A wall stand for X-ray pictures is a hollow column with a detector on an arm in front. Design the plate it stands on.

Datum: the middle of the column's front, x forward. The column is 380 mm wide and 175 deep, with front corners of 55 radius. Eight M6 screws enter its foot from below: x −30, y ±139; x −66 and −148, y ±169; x −13, y ±70. Two M6 rubber buffers for the arm stand at x −30, y ±100. A floor conduit comes up about 280 behind the front. Side panels of a foot cover, which ends 590 behind the front, are held by M5 screws into the plate's edges.

Arm, detector and a patient's grip tip the column forward with about 400 N m. The floor takes M12 anchors and is mopped. 400 a year.

Everything wants to tip forward, and the space behind the column is free under the foot cover, so the plate reaches back 586 mm. Four 14 mm holes for M12 anchors lie at 210 and 520 behind the front, 150 to each side. Tipping about the front edge, 400 N m pull each rear anchor with only about 330 N, even without counting the stand's weight.

It is laser-cut from 12 mm S235 and painted. The thickness comes from the edges: six M5 threads for the side panels run into them and keep 3.5 mm of steel above and below. It also sinks the heads of the eight column screws, so that the plate lies flat on the floor.

An opening of 230 x 220, from 230 to 460 behind the front, lets the conduit come up with room to spare. It leaves 33 mm or more of steel beside the anchor holes. The front corners follow the column's 55 mm radius.

The part in CadQuery (millimetres):

```python
"""Stand base."""

import cadquery as cq

PITCH = {3: 0.5, 4: 0.7, 5: 0.8, 6: 1, 8: 1.25, 10: 1.5, 16: 2}  # ISO 261, coarse
CLEARANCE = {3: 3.4, 4: 4.5, 5: 5.5, 6: 6.6, 8: 9, 10: 11}  # ISO 273, medium
STAND_HALF = 190
STAND_R = (55, 42)
STAND_BASE_T = 12
STAND_BASE_L = 590
STAND_PORTS, STRIP_PORTS = [(-30, 139), (-66, 169), (-148, 169)], [(-13, -70), (-13, 70)]
FOOT_BASE_SCREWS = (-240, -390, -545)
STAND_ARM_T = 10
STAND_ARM_Y = 95
STAND_WHEEL_X = -30


def blind_thread(m, depth):
    """A blind threaded hole along y. The thread is drawn plain; under it the core hole runs on and ends in the drill's point."""
    core, run = (m - PITCH[m]) / 2, depth + 2.5 * PITCH[m]
    return (
        cq.Workplane("XY")
        .polyline([(0, 0), (m / 2, 0), (m / 2, depth), (core, depth), (core, run), (0, run + 0.6 * core)])
        .close()
        .revolve(360, (0, 0), (0, 1))
    )


def stand_ports():
    return [(x, side * y) for x, y in STAND_PORTS for side in (-1, 1)] + STRIP_PORTS


def stand_buffers():
    return [(STAND_WHEEL_X, side * (STAND_ARM_Y + STAND_ARM_T / 2)) for side in (-1, 1)]


rear = -STAND_BASE_L + 4
base = (
    cq.Workplane("XY")
    .box(-rear, 2 * STAND_HALF, STAND_BASE_T, centered=(False, True, False))
    .translate((rear, 0, 0))
    .edges("|Z and >X").fillet(STAND_R[0])
    .edges("|Z and <X").fillet(3)
)

# the floor's conduit comes up here
window = (
    cq.Workplane("XY", origin=(-345, 0, 0))
    .rect(230, 220)
    .extrude(STAND_BASE_T)
    .edges("|Z").fillet(30)
)
base = base.cut(window)

base = (
    base.faces("<Z").workplane(origin=(0, 0, 0))
    .pushPoints(stand_ports()).cskHole(CLEARANCE[6], 2.24 * 6, 90)  # countersinks to ISO 10642
    .pushPoints(stand_buffers()).hole(6)
    .pushPoints([(x, y) for x in (-210, -520) for y in (-150, 150)]).hole(14)  # M12 floor anchors
)

screw = blind_thread(5, 14)
for x in FOOT_BASE_SCREWS:
    hole = screw.translate((x, -STAND_HALF, STAND_BASE_T / 2))
    base = base.cut(hole).cut(hole.mirror("XZ"))

result = base
```
